On a micro servo's plastic arm, this piece is the ball that a pushrod's socket snaps onto. Heights in mm from the arm's top face.

- Socket: for a Ø2 ball, centred at 1.2. It swivels there all through a flight, and is snapped on and off by hand.
- Arm: acetal, 1.5 thick, tapped M1.2 × 0.25 right through, but plain Ø1.2 for the top 0.35. There is 5 of free room underneath.
- Load: 6.7 N sideways at the ball's centre.
- It must be tightened without marking the ball.
- Damp storage must not rust it.
- Our lathes can't cut a thread nearer than 0.85 to a shoulder.
- Make 100,000 a year.

Thread length in the plastic is the scarce thing here. A turned thread would start 0.85 below the shoulder and leave 0.65 in the arm. A rolled one can start at 0.35 and leaves 1.15. So I head the stud from 304 wire, roll its thread, and grind and polish the ball.

The neck is Ø1.6. Its shoulder pulls down on the arm and spreads the side load, and about 0.6 of it stays bare below the ball, where three jaws can grip to tighten it.

The weakest section is the thread's core, Ø0.89, where the thread starts. If the arm gave no support, 6.7 × 1.55 = 10.4 N mm would bend it with about 150 MPa, which cold-worked 304 stands.

The shank is 2.4 long, so its 0.2 end chamfer lies beyond the arm and the full thread runs right through.

The model, in CadQuery:

```python
"""Ball stud. Three jaws turn it in by the neck, clear of the ball, until the neck is tight on the arm."""

import cadquery as cq

BALL_D, BALL_H, NECK_D = 2, 1.2, 1.6
STUD_THREAD = 1.2
STUD_L = 2.4
STUD_CHAMFER = 0.2

stud = (
    cq.Workplane("XY")
    .workplane(offset=-STUD_L)
    .circle(STUD_THREAD / 2)
    .extrude(STUD_L)
    .faces("<Z")
    .edges()
    .chamfer(STUD_CHAMFER)
)
neck = cq.Workplane("XY").circle(NECK_D / 2).extrude(BALL_H)
ball = cq.Workplane("XY", origin=(0, 0, BALL_H)).sphere(BALL_D / 2)

result = stud.union(neck).union(ball)
```
